A welding gun's lower jaw has two 10 mm steel cheeks that turn through about 14 degrees on a fixed, ground 29.98 mm pin, and each cheek needs a bearing in its 38 mm bore that also keeps stray weld current from passing between jaw and frame. Outside each moving cheek, 3.0 mm away, stands a fixed cheek, its lower end rounded 37 mm from the pin's axis; a steel shim 0.5 mm thick and 42 mm across lies against it. Each bearing takes 3.5 kN across the pin at every weld, and light side thrust as the robot swings the gun. The yearly need is 240.

Bearing and insulator in one points to a laminate bush rather than bronze. It is turned from phenolic laminate rod, with seat and bore in one chucking so that they run true.

The body is 38.05 mm across, a light press in the cheek, and 10 mm long to match it. The bore is turned to 30.1 mm, as pressing in closes it a little. With the flange's thickness the bore is 12.4 mm long, so the pressure is 3,500 / (30 × 12.4), about 9 MPa.

A 70 mm flange, 2.4 mm thick, lies in the 3.0 mm gap. With the 0.5 mm shim it leaves 0.1 mm of side play. The flange takes the side thrust and keeps the steel cheeks 3 mm apart. Shut in between them, it also can't work its way out.

The part in build123d (millimetres):

```python
"""Pivot bush. Its flange is shut in between the cheeks."""

from build123d import *

LEAD_IN = 0.5
PRESS = 0.05
BUSH_RUN = 0.1  # play in a bush as turned; pressing it in takes 0.03 to 0.05 of that
CHEEK_T = 10
PIVOT_D = 30
PIVOT_BUSH_D = 38
PIVOT_FLANGE = (70, 2.4)


def section(*corners):
    """Half section of a turned piece through (diameter, z) or (diameter, z, chamfer)."""
    with BuildSketch(Plane.XZ) as sketch:
        Polygon(*[(c[0] / 2, c[1]) for c in corners], align=None)
        for d, z, size in [c for c in corners if len(c) == 3]:
            chamfer(sketch.vertices().sort_by_distance((d / 2, z, 0))[0], size)
    return sketch.sketch


inner = PIVOT_D + BUSH_RUN
outer = PIVOT_BUSH_D + PRESS
length = CHEEK_T
flange = PIVOT_FLANGE
edge = LEAD_IN

with BuildPart() as part:
    revolve(section((inner, -length, edge), (outer, -length, edge), (outer, 0), (flange[0], 0), (flange[0], flange[1], edge), (inner, flange[1], edge)), Axis.Z)

result = part.part
```
